This cup encloses the electronics and hot cell of a vacuum gauge and holds the cable connector in its closed end; 3,000 are needed a year, for dry indoor use, within 90 mm diameter. Heights count from the open rim: it slides over three flat tabs, 7.5 mm wide, at 0, 120 and 240°, whose outer faces lie 37.8 mm from the axis and whose M3 threads sit at 5.2 mm, and the connector's flange bears on the inside of the end at 89.5 mm. The connector's D-shaped shell, 26.1 × 9.3 mm with its long side toward +y, is centred at x = 0, y = −2 mm with 2.84 mm post studs 16.65 mm to either side, two 1.5 mm adjusting screws must be reachable at y = −20.3 and −26.3 mm, and the closed end takes 100 N sideways and 50 N inward at the connector.

The tabs' edges reach √(37.8² + 3.75²) = 37.99 mm from the axis, so a 76 mm bore centres on them. With a 1.5 mm wall the outside is 79 mm.

Strength does not set that wall: 100 N bends the cylinder at about 1 MPa. The screws do. A 90° countersink of 5.3 mm leaves 0.55 mm of land under each M3 head, and the heads stand 0.25 mm proud.

The end is also 1.5 mm thick, which makes the cup 91 mm long. Its window of 28.2 × 11 mm clears the shell by about 1 mm, the post holes are 3.5 mm, and two 2.4 mm holes admit a screwdriver to the adjusters.

Turned from bar, nine tenths of the metal would be chips. At 3,000 a year I extrude a 6061 cup backward from a slug, harden it to T6, turn it inside and out, then cut the openings and paint the outside only: the bore has just 0.01 mm to spare round the tabs' edges, less than a coat of paint.

CAD program (FreeCAD, mm):

```python
"""Cover."""

import math

import FreeCAD as App
import Part
from FreeCAD import Vector

COVER_D, COVER_L, COVER_WALL, COVER_EDGE, RIM_EDGE = 79, 91, 1.5, 1, 0.6
WINDOW_W, WINDOW_H, WINDOW_R = 28.2, 11, 2.5
ZERO_HOLES, ZERO_D = [(0, -20.3), (0, -26.3)], 2.4  # fine, coarse
RIM_SCREW_Z, COVER_CSK = 5.2, 5.3
M3_CLEAR = 3.4
OUTER_TABS = (0, 120, 240)
DSUB_Y = -2
DSUB_SIDE = 10
POST_PITCH = 33.3
POST_HOLE = 3.5
POSTS = [(side * POST_PITCH / 2, DSUB_Y) for side in (-1, 1)]
END_Z = COVER_L - COVER_WALL


def radial(angle, r, z):
    """A place on a round wall, with its z pointing outward."""
    turn = App.Placement(Vector(0, 0, 0), App.Rotation(Vector(0, 0, 1), angle))
    return turn * App.Placement(Vector(r, 0, z), App.Rotation(Vector(0, 1, 0), 90))


def d_prism(w, h, r, depth):
    """The D of the connector, w x h overall, its long side toward +y."""
    top = w / 2 - r + r / math.tan(math.radians(45 - DSUB_SIDE / 2))
    foot = top - h * math.tan(math.radians(DSUB_SIDE))
    corners = [(-foot, -h / 2), (foot, -h / 2), (top, h / 2), (-top, h / 2)]
    outline = Part.makePolygon([Vector(x, y, 0) for x, y in corners + corners[:1]])
    prism = Part.Face(outline).extrude(Vector(0, 0, depth))
    return prism.makeFillet(r, [e for e in prism.Edges if e.BoundBox.ZLength > depth / 2])


cover = Part.makeCylinder(COVER_D / 2, COVER_L)
cover = cover.makeFillet(COVER_EDGE, [e for e in cover.Edges if e.CenterOfMass.z > COVER_L - 0.01])
cover = cover.cut(Part.makeCylinder(COVER_D / 2 - COVER_WALL, END_Z))
cover = cover.makeFillet(RIM_EDGE, [e for e in cover.Edges if e.CenterOfMass.z < 0.01])

window = d_prism(WINDOW_W, WINDOW_H, WINDOW_R, COVER_WALL)
cover = cover.cut(window.translated(Vector(0, DSUB_Y, END_Z)))
for x, y in POSTS:
    cover = cover.cut(Part.makeCylinder(POST_HOLE / 2, COVER_WALL, Vector(x, y, END_Z)))
for x, y in ZERO_HOLES:
    cover = cover.cut(Part.makeCylinder(ZERO_D / 2, COVER_WALL, Vector(x, y, END_Z)))

down = Vector(0, 0, -1)
screw = Part.makeCylinder(M3_CLEAR / 2, 2 * COVER_WALL, Vector(0, 0, 0), down)
screw = screw.fuse(Part.makeCone(COVER_CSK / 2, 0, COVER_CSK / 2, Vector(0, 0, 0), down))
for a in OUTER_TABS:
    cover = cover.cut(screw.transformed(radial(a, COVER_D / 2, RIM_SCREW_Z).toMatrix()))

result = cover
Part.show(result)
```
